Close the rear of a drone's battery pack for good, and give the frame's latch something to hold. Origin on the pack's centreline, y forward, z up, mm.

The case, of PA6 V0, has its mouth at y -23.7: 25.8 × 10.0 outside, 24.5 × 8.7 inside, with the upper inside edges bevelled by 1.4. The cell, 23 × 7.3 with its long edges rounded by 1.8, ends at y -23.9 and rests on a foam pad 6 square and 3 thick, to be squeezed to 2. The bay is 26.2 × 10.4 at its mouth. A notch in its roof runs from the tail to y -24.7, 8.8 wide at z 5.2 and 6.6 wide at z 6.4. The latch's hook, 7.4 wide, stands behind y -27.2 and reaches up to z -4.4.

Contacts push the pack at the hook with up to 6 N. UL 94 V-0 is required. 50,000 a year.

The cap is welded to a case of PA6 V0, so it is injection moulded in the same material, which also meets the fire rating if its grade is listed V-0 down to 0.45 mm, the thinnest wall here.

The end face is curved to a 37 mm radius and reaches y -27, 0.2 mm from the hook, which overlaps it by 0.6 mm. A key on top fills the roof notch with 0.15 mm of play and stops the pack 0.1 mm past home.

A spigot enters the case. Its first 0.5 mm is a loose pilot; the next 1 mm is 0.2 mm too large on every side and melts into an ultrasonic shear joint. The hollow's floor at y -25.9 squeezes the foam to 2 mm and leaves 1.1 mm of wall behind it.

The spigot's wall is only 0.45 mm at the pilot. That leaves an opening of 23.6 × 7.8 mm, and the 23 × 7.3 cell passes through it.

The model, in OpenSCAD:

```openscad
// Battery cap. The pack's end, curved like the tail, with its key; the spigot makes an ultrasonic shear joint with the case. The pack's centreline lies at z = 29.7 here.

$fn = 96;
eps = 0.01;

TAIL_R = 37;
BAY_Z = 29.7;
BAY_W = 26.2;
BAY_H = 10.4;
BAY_MOUTH = -27;
BAY_DRAFT = 0.55;
BAY_PLAY = 0.15;
BAY_R = 0.3;
BEVEL = 1.8;
KEY = [[4.4, 34], [4.4, 34.9], [3.3, 36.1]];  // x, z
KEY_R = 0.4;  // of the upper corners
KEY_Y = -24.7;
PACK_REAR = -27;
PACK_SEAM = -23.7;
PACK_FRONT = 19.9;
PACK_WALL = 0.65;
SPIGOT_PILOT = 0.5;  // a pilot, then the depth of the shear joint
SPIGOT_WELD = 1;
SPIGOT_WALL = 0.45;
SPIGOT_PLAY = 0.03;  // of the pilot
SPIGOT_GRIP = 0.2;  // of the shear joint, which the weld melts away
CELL_L = 40;
BOARD_T = 0.8;
STAND_OFF = 0.45;  // of the pack board from the case's front wall, for the solder on the tabs
HOLDER_T = 0.6;
HOLDER_SEAT = 1.3;
FOAM_W = 6;
FOAM_T = 3;
FOAM_SQUEEZE = 1;

PACK_BOARD_Y = PACK_FRONT - PACK_WALL - STAND_OFF;  // the face that carries the contact pads and the lands of the tabs
SEAT_Y = PACK_BOARD_Y - BOARD_T;
HOLDER_Y = SEAT_Y - HOLDER_SEAT - HOLDER_T;  // the cell's front
FOAM_Y = HOLDER_Y - CELL_L - FOAM_T + FOAM_SQUEEZE;  // the floor of the cap's hollow

// The whole outline from its half.
function mirrored(half) =
    concat(half, [for (i = [len(half) - 1 : -1 : 0]) [-half[i][0], half[i][1]]]);

// How far the bay's outline has moved in at y.
function bay_less(y, play = 0) = play + (y - BAY_MOUTH) * tan(BAY_DRAFT);

// An outline (x, z) extruded along y.
module prism_y(start, end) {
    translate([0, max(start, end), 0])
        rotate([90, 0, 0])
            linear_extrude(abs(end - start))
                children();
}

module bay_section(y, play = 0) {
    less = bay_less(y, play);
    translate([0, BAY_Z])
        square([BAY_W - 2 * less, BAY_H - 2 * less], center = true);
}

// The case's outline at y, with its bevelled upper edges, moved in by inset.
module pack_section(y, inset = 0) {
    less = bay_less(y, BAY_PLAY);
    x = BAY_W / 2 - less;
    low = BAY_Z - BAY_H / 2 + less;
    high = BAY_Z + BAY_H / 2 - less;
    offset(delta = -inset)
        polygon(mirrored([[x, low], [x, high - BEVEL], [x - BEVEL, high]]));
}

// The key's outline, rounded at its upper corners only.
module key_section() {
    hull() {
        offset(r = KEY_R)
            offset(delta = -BAY_PLAY - KEY_R)
                polygon(mirrored(KEY));
        intersection() {
            offset(delta = -BAY_PLAY)
                polygon(mirrored(KEY));
            translate([-KEY[0][0], KEY[0][1]])
                square([2 * KEY[0][0], KEY[1][1] - KEY[0][1]]);
        }
    }
}

// The room for the cell's end and the foam pad.
module cap_hollow() {
    inset = PACK_WALL + SPIGOT_PLAY + SPIGOT_WALL;
    x = BAY_W / 2 - bay_less(PACK_SEAM, BAY_PLAY) - inset + 0.1;
    intersection() {
        prism_y(PACK_SEAM + 3, PACK_REAR)
            pack_section(PACK_SEAM, inset);
        translate([0, 0, 20])
            linear_extrude(20)
                polygon(mirrored([
                    [x, PACK_SEAM + 3],
                    [x, PACK_SEAM - 0.6],
                    [FOAM_W / 2 + 0.5, FOAM_Y]
                ]));
    }
}

module face() {
    translate([0, PACK_REAR + TAIL_R, 20])
        cylinder(r = TAIL_R, h = 20, $fn = 720);
}

difference() {
    union() {
        intersection() {
            prism_y(PACK_SEAM, PACK_REAR - 1)
                offset(r = BAY_R)
                    offset(delta = -BAY_R)
                        bay_section(PACK_SEAM, BAY_PLAY);
            face();
        }
        prism_y(KEY_Y - 0.1, KEY_Y - 1.2)
            key_section();
        prism_y(PACK_SEAM - eps, PACK_SEAM + SPIGOT_WELD)
            pack_section(PACK_SEAM, PACK_WALL - SPIGOT_GRIP);
        prism_y(PACK_SEAM - eps, PACK_SEAM + SPIGOT_WELD + SPIGOT_PILOT)
            pack_section(PACK_SEAM, PACK_WALL + SPIGOT_PLAY);
    }
    cap_hollow();
}
```
